- Job: one of two cross-members that carry a slide-out tray of motor drives in a mobile robot's steel chassis.
- Datum: the robot's centreline, at the tray's underside.
- The bar spans two 2 mm mild steel side plates, inner faces at x = ±143 mm. It stays there for life.
- The 4 mm tray rests on top. M4 screws come down through it at x = ±95 mm and reach 6 mm below its underside.
- Load: 200 N downward per bar in a jolt, half at each screw.
- Room: 15 mm below the tray, 10 mm to either side of the screw line. Cables pass underneath.
- Dry bay, some condensation.
- 40 a year.

This is a short beam with two threads in it, so I take 12 × 6 mm flat bar in S235, which welds straight to the side plates. Sawing it to 286 mm fills the gap between them.

Each screw puts 100 N on the bar 48 mm from its end. Taking the ends as simply held, that is 4.8 N m. The weakest section is through a 4 mm hole: (12 − 4) × 6² / 6 = 48 mm³, so 100 MPa against a yield of 235. In 3 mm bar the same sum gives 400 MPa, which fails.

The 6 mm depth also gives each M4 screw one and a half diameters of thread, so no nuts are needed where nobody could hold them. The two holes are tapped right through at x = ±95 mm. The bar is powder coated with the welded frame, both threads plugged to keep the powder out.

The model, in build123d:

```python
"""Tray bar. Its origin is the bar's centre, 3 mm below the tray's underside."""

from build123d import *

FRAME_X = 145
FRAME_T = 2
INSIDE_X = FRAME_X - FRAME_T
DRIVE_TRAY_X = 95
TRAY_BAR = (12, 6)
CUT = Mode.SUBTRACT
CENTRE = [(0, 0)]


def discs(d, points=CENTRE):
    with BuildSketch() as sketch:
        with Locations(*points):
            Circle(d / 2)
    return sketch.sketch


def prism(sketch, axis, a, b, mode=Mode.ADD):
    """Extrudes a sketch from a to b along "x" (drawn in y, z), "y" (x, z), "z" (x, y) or a plane's normal."""
    low, high = sorted((a, b))
    plane = axis.offset(low) if isinstance(axis, Plane) else {"x": Plane.YZ.offset(low), "y": Plane.XZ.offset(-high), "z": Plane.XY.offset(low)}[axis]
    extrude((plane.location * sketch).faces(), high - low, dir=plane.z_dir, mode=mode)


def holes(d, points, axis, a, b):
    prism(discs(d, points), axis, a, b, CUT)


with BuildPart() as part:
    Box(2 * INSIDE_X, *TRAY_BAR)
    holes(4, [(-DRIVE_TRAY_X, 0), (DRIVE_TRAY_X, 0)], "z", -TRAY_BAR[1], TRAY_BAR[1])

result = part.part
```
